A lifting deck hangs on its scissor by one cross shaft at the front, held by an ear at each side. I need the ear.

Datum is the shaft's axis: 40 mm diameter, running across the machine. Straight above it, 134.5 mm up, lies the underside of the deck's cross tube, 60 mm wide with its corners rounded by 8 mm, to which the ear is joined. The ears' inner faces are 818 mm apart, and the scissor's arms swing 4 mm inside them, so nothing may stand out on that side.

With the deck raised and everyone at the front, one ear carries up to 10 kN downward; allow 1 kN sideways as well. The shaft doesn't turn in the ear: a cross bolt holds it in a collar, 60 mm across and 26 mm long, that is welded to the right ear's outer face. Outdoor use, 120 ears a year.

Nothing may project inward, so the ear is a single flat plate without ribs, laser-cut from 12 mm S355.

The downward load is easy: 10,000 / (40 × 12) = 21 MPa in the hole. The sideways load sets the thickness. At the joint the plate is 60 mm wide, but the tube's rounded corners leave it only 44 mm of flat to bear on. 1 kN at 134.5 mm bends that with 135 Nm on 1,056 mm³, which is 127 MPa, and the downward load adds 10,000 / (44 × 12) = 19 MPa. The sum is 146 MPa, well under the steel's yield of 355. In 8 mm plate it would be about 315 MPa, too much at a weld.

Round the shaft the plate has a 44 mm radius, so 24 mm of metal surrounds the hole. It runs up 88 mm wide, and over the last 30 mm tapers to 60, the width of the tube it is welded under. The shoulders are rounded by 30 mm.

The two ears must share one axis for a long shaft to pass, so their 40 mm holes are bored and reamed in line, together with the collar's, after the deck is welded. The model shows the finished hole; the laser cuts it at 38 mm, which leaves 1 mm a side for that.

The model, in CadQuery:

```python
"""Deck ear."""

import math
import cadquery as cq

STRAP = 8
PLATE = 12
DECK_BEAM = (60, 100, 4)
CHANNEL = (44, 69, 8)  # flange, height, wall
BIG_PIN = 40
RAIL = (60, 100, STRAP)
RAIL_Z = 605
RAIL_TOP = RAIL_Z + RAIL[1]
LOW_Z = RAIL_TOP + CHANNEL[1] / 2
SHUT_GAP = 96
DECK_Z = LOW_Z + SHUT_GAP + CHANNEL[1] / 2
JOIST_Z = DECK_Z + DECK_BEAM[1]

EYE_R = 44
SHOULDER_R = 30

top = JOIST_Z - LOW_Z - SHUT_GAP

# The shoulder's round touches the bevel and the line from the corner to the pin
corner = cq.Vector(44, top - 30, 0)
back = (cq.Vector(0, 0, 0) - corner).normalized()
on = (cq.Vector(30, top, 0) - corner).normalized()
half = back.getAngle(on) / 2
centre = corner + (back + on).normalized() * (SHOULDER_R / math.sin(half))
bevel = corner + on * (SHOULDER_R / math.tan(half))

# The side is the common tangent of the eye and the shoulder's round
angle = math.atan2(centre.y, centre.x) - math.acos((EYE_R - SHOULDER_R) / centre.Length)
normal = cq.Vector(math.cos(angle), math.sin(angle), 0)
low = normal * EYE_R
high = centre + normal * SHOULDER_R

result = (
    cq.Workplane("YZ")
    .moveTo(-low.x, low.y)
    .threePointArc((0, -EYE_R), (low.x, low.y))
    .lineTo(high.x, high.y)
    .tangentArcPoint((bevel.x, bevel.y), relative=False)
    .lineTo(30, top)
    .lineTo(-30, top)
    .lineTo(-bevel.x, bevel.y)
    .tangentArcPoint((-high.x, high.y), relative=False)
    .close()
    .moveTo(0, 0)
    .circle(BIG_PIN / 2)
    .extrude(PLATE / 2, both=True)
)
```
